- One sheet of a servo motor's stator; 540 make a stack 270 mm long.
- Runs at up to 300 Hz with an eight-pole, three-phase distributed winding. Peak torque on the stack is 230 N m.
- Rotor inside: 97.9 mm across, on the same centre.
- Aluminium housing outside: bore 170 mm, +0.04/0, heated for assembly. It must still grip at 100 °C; sizes are given at 20 °C.
- Housing ribs 6.8 wide and 2.5 high point inward at 210° and 330°.
- Two brake leads, 1.7 mm thick and 2.4 apart, run along the stack at 90°, their centres 83.25 mm from the axis.
- 1,620,000 sheets a year.

At 300 Hz the core has to be thin silicon steel. The stack's length and count make it 0.5 mm, and the quantity calls for a progressive die.

The bore is 100 mm, for 1.05 mm of air round the rotor. I use 36 slots with 2.6 mm mouths, wide enough to feed wire through. The teeth keep a width of 4.8 mm along the slots. At a pitch of 8.73 mm they carry 1.8 times the gap's flux density, about 1.45 T for 0.8 T in the gap. Some 11 mm of back iron lies behind the slots.

The outside is 170.26 ±0.06 mm. At least 0.16 mm of grip is left when cold, just over the 0.156 mm that the housing gains at 100 °C.

Three equal notches, 7 wide and 3.5 deep, take the two ribs and the brake leads. Each lies behind a tooth, not a slot, where the back iron is deepest.

CAD program (CadQuery, mm):

```python
"""Stator lamination."""

import math
import cadquery as cq

NOTCH_ANGLES = (90, 210, 330)
STATOR_D = 170
SHEET = 0.5
STATOR_BORE, STATOR_SHRINK = 100, 0.26  # the shrink fit stays tight when the housing is at 100 C
SLOTS, SLOT_MOUTH, TOOTH_W = 36, 2.6, 4.8
SLOT_LIP_R, SLOT_NECK_R, SLOT_END_R = 51, 52, 74
BACK_NOTCH_W, BACK_NOTCH_H = 7, 3.5


def tan(degrees):
    return math.tan(math.radians(degrees))


def slot_corners(inset=0.0):
    """Half of a stator slot about +x, from its neck to its floor; inset: the room that the liner leaves."""
    side = lambda r: r * tan(180 / SLOTS) - (TOOTH_W / 2 + inset) / math.cos(math.pi / SLOTS)
    return [(SLOT_NECK_R + inset, side(SLOT_NECK_R + inset)), (SLOT_END_R - 1.5 - inset / 2, side(SLOT_END_R - 1.5 - inset / 2)), (SLOT_END_R - inset, side(SLOT_END_R) - 1.6)]


def slot_outline():
    half = [(STATOR_BORE / 2 - 1, SLOT_MOUTH / 2), (SLOT_LIP_R, SLOT_MOUTH / 2), *slot_corners()]
    return [(x, -y) for x, y in half] + half[::-1]


slot = cq.Workplane("XY").polyline(slot_outline()).close().extrude(SHEET)
slots = (
    cq.Workplane("XY")
    .polarArray(0, 180 / SLOTS, 360, SLOTS)
    .eachpoint(lambda loc: slot.val().moved(loc))
)

notch = (
    cq.Workplane("XY")
    .rect(2 * BACK_NOTCH_H, BACK_NOTCH_W)
    .extrude(SHEET)
    .edges("|Z")
    .fillet(0.5)
    .translate((STATOR_D / 2, 0, 0))
)

sheet = (
    cq.Workplane("XY")
    .circle((STATOR_D + STATOR_SHRINK) / 2)
    .circle(STATOR_BORE / 2)
    .extrude(SHEET)
    .cut(slots)
)
for a in NOTCH_ANGLES:
    sheet = sheet.cut(notch.rotate((0, 0, 0), (0, 0, 1), a))

result = sheet
```
